- Stiffens the free edge of a tall steel cabinet door that has only one lock, so that its top corner can't be pulled open.
- Datum: the door's lower edge.
- Door: a tray of 1.5 mm sheet, 77 mm deep, 498 mm wide and 1,203 mm high. Its free edge is 494 mm from the hinges' axis. The post goes inside it, against the skin and the free-edge flange. The end flanges leave 1,200 mm between them, with bends of 1.5 mm inside radius.
- Lock: 192 mm above the datum, near the post. It also holds a second door, which has no lock and whose lip lies behind this door's free edge.
- A sliding window's guide leaves 37 mm beside the flange.
- Load: a 150 N pull outward at the top corner. The door's foam seal is squeezed by 3 mm and must stay closed.
- Indoors; coated with the door.
- 200 a year.

The pull acts about a metre above the lock, so stiffness decides. An open flange would twist. A closed tube resists both bending and twist, and needs only a saw cut at each end.

I choose S235 box tube, 30 x 60 x 4 mm, with the 60 mm side across the door's thickness, where the bending is. Its second moment of area that way is 247,000 mm⁴, with its round corners. Clamped at the lock, as a cantilever 1,008 mm long, it would bend 150 x 1,008³ / (3 x 210,000 x 247,000) = 1.0 mm, at a stress of 18 MPa. But the lock holds it at one point only, so the post can tilt there, and it is mostly the tube's stiffness in twist that holds the corner. With a torsion constant of 211,000 mm⁴, the corner moves about 150 x 494² x 1,008 / (80,800 x 211,000) = 2.2 mm. That is less than the seal's squeeze of 3 mm, so the seal stays closed.

A 2 mm wall, with the same outside, would be too thin: it gives only 125,000 mm⁴, and the corner would move 3.7 mm, 0.7 mm more than the seal's squeeze.

30 mm fits in the 37 mm beside the window's guide. The post is 1,197 mm long, so each end stops 1.5 mm short of its flange and clears the bend. It is welded to the door, then both are powder coated together.

The model, in build123d:

```python
"""Door post. A closed section along the door's free edge, so that its one lock holds both doors to the top.

z = 0 is the floor, 397 below the door's lower edge; x = y = 0 is the tube's middle.
"""

from build123d import *

SHEET = 1.5  # the door's sheet
ROOF = 1600
TUBE_WALL = 4  # for stiffness in twist; with 2 the door's top corner would open
BOX_TUBE = (30, 60)  # along the door's width and across its thickness
DOOR_SILL = 397
POST_Z = (DOOR_SILL + 2 * SHEET, ROOF - 2 * SHEET)


def level(z):
    return Plane.XY.offset(z)


def box_tube(z0, z1):
    with BuildPart() as tube:
        with BuildSketch(level(z0)):
            RectangleRounded(*BOX_TUBE, 2 * TUBE_WALL)
            RectangleRounded(BOX_TUBE[0] - 2 * TUBE_WALL, BOX_TUBE[1] - 2 * TUBE_WALL, TUBE_WALL, mode=Mode.SUBTRACT)
        extrude(amount=z1 - z0)
    return tube.part


result = box_tube(*POST_Z)
```
